- Holds the upper, fixed bearing of a router's vertical ball screw.
- Datum: the screw's axis and the block's underside. The plate that it is bolted to stands 29 behind the axis.
- That plate has two M6 threads, 28 either side, 11 up, and an upright key on the centre line, 8 wide and 3 proud.
- From below comes a flanged bearing unit: 36 mm pilot, 17 long, and four M4 screws on a 44 mm circle. A 22 mm lock nut turns above it, from 17.5 to 29.5 up.
- The motor's bracket stands on this block, 22 up, on the same plate and key.
- Load: about 0.4 kN in work; 2.7 kN upward if the slide is driven onto its lower stop.
- 200 a year; wood dust.

Screw and motor must share one axis, so the bore and the keyway matter most. Pilot and flange holes are cut in one set-up, with the keyway milled in line. The keyway is 8.03 wide and 3.3 deep, so the key locates sideways and never bottoms.

The block is 6061-T6, 70 wide, 64 deep and 22 high. The 36 mm bore goes right through, which gives the lock nut room to turn.

Two M6 screws run from the front through the full depth, with heads sunk 9 mm. At 2.7 kN, 29 mm from the plate, the moment is 78 N m. With the top edge as pivot, 11 mm from the screws, each sees 3.6 kN, below an M6's usual tightening force of about 9 kN. The counterbores leave only 1.5 mm at the sides, where nothing pulls.

The model, in FreeCAD:

```python
"""Z bearing block."""

import math
import FreeCAD as App
import Part
from FreeCAD import Vector

DOWN = Vector(0, 0, -1)
FRONT = Vector(0, -1, 0)
SIDES = (-1, 1)
PITCH = {3: 0.5, 4: 0.7, 5: 0.8, 6: 1, 8: 1.25, 10: 1.5, 12: 1.75}
CORE = {3: 2.5, 4: 3.3, 5: 4.2, 6: 5, 8: 6.8, 10: 8.5, 12: 10.2}
CLEARANCE = {3: 3.4, 4: 4.5, 5: 5.5, 6: 6.6, 8: 9, 10: 11, 12: 13.5}
COUNTERBORE = {4: 8, 5: 9.5, 6: 11, 8: 14, 10: 17}
LEAD_IN = 0.5
GUIDE_H = 30
FK_PILOT = 36
FK_PCD = 44
FK_HOLES = [(a * FK_PCD / 2 / math.sqrt(2), b * FK_PCD / 2 / math.sqrt(2)) for a in SIDES for b in SIDES]
X_PLATE_T = 16
X_PLATE_Y = -GUIDE_H - X_PLATE_T
Z_PLATE_T = 15
Z_PLATE_Y = X_PLATE_Y - Z_PLATE_T
Z_SCREW_Y = -90
BEARING_BLOCK_W, BEARING_BLOCK_FRONT, BEARING_BLOCK_Z, BEARING_BLOCK_SCREWS = 70, -125, (262, 284), (-28, 28)
KEYWAY = (8.03, 3.3)


def both(half):
    return (-half, half)


def block(x, y, z):
    return Part.makeBox(x[1] - x[0], y[1] - y[0], z[1] - z[0], Vector(x[0], y[0], z[0]))


def drill(shape, out, points, d, depth):
    """Holes from points on a face whose outward normal is out."""
    for p in points:
        shape = shape.cut(Part.makeCylinder(d / 2, depth, p, -out))
    return shape


def tap(shape, out, points, m, depth):
    shape = drill(shape, out, points, m, depth)
    return drill(shape, out, points, CORE[m], depth + 3 * PITCH[m])


def counterbore(shape, out, points, m, depth, sink):
    shape = drill(shape, out, points, CLEARANCE[m], depth)
    return drill(shape, out, points, COUNTERBORE[m], sink)


def bore(shape, out, point, d, depth):
    """A seat with a lead-in chamfer."""
    shape = drill(shape, out, [point], d, depth)
    return shape.cut(Part.makeCone(d / 2 + LEAD_IN, d / 2, LEAD_IN, point, -out))


BEARING_BLOCK_SINK = 9


def keyway(shape, back, heights):
    return shape.cut(block(both(KEYWAY[0] / 2), (back - KEYWAY[1], back), heights))


def make_z_bearing_block():
    """About the Z screw, its underside at z = 0."""
    front, back, high = BEARING_BLOCK_FRONT - Z_SCREW_Y, Z_PLATE_Y - Z_SCREW_Y, BEARING_BLOCK_Z[1] - BEARING_BLOCK_Z[0]
    bearing_block = block(both(BEARING_BLOCK_W / 2), (front, back), (0, high))
    bearing_block = keyway(bearing_block, back, (0, high))
    bearing_block = bore(bearing_block, DOWN, Vector(0, 0, 0), FK_PILOT, high)  # FK12 pilot, H7
    bearing_block = tap(bearing_block, DOWN, [Vector(x, y, 0) for x, y in FK_HOLES], 4, 10)
    screws = [Vector(x, front, high / 2) for x in BEARING_BLOCK_SCREWS]
    bearing_block = counterbore(bearing_block, FRONT, screws, 6, back - front, BEARING_BLOCK_SINK)
    return bearing_block.removeSplitter()


result = make_z_bearing_block()
Part.show(result)
```
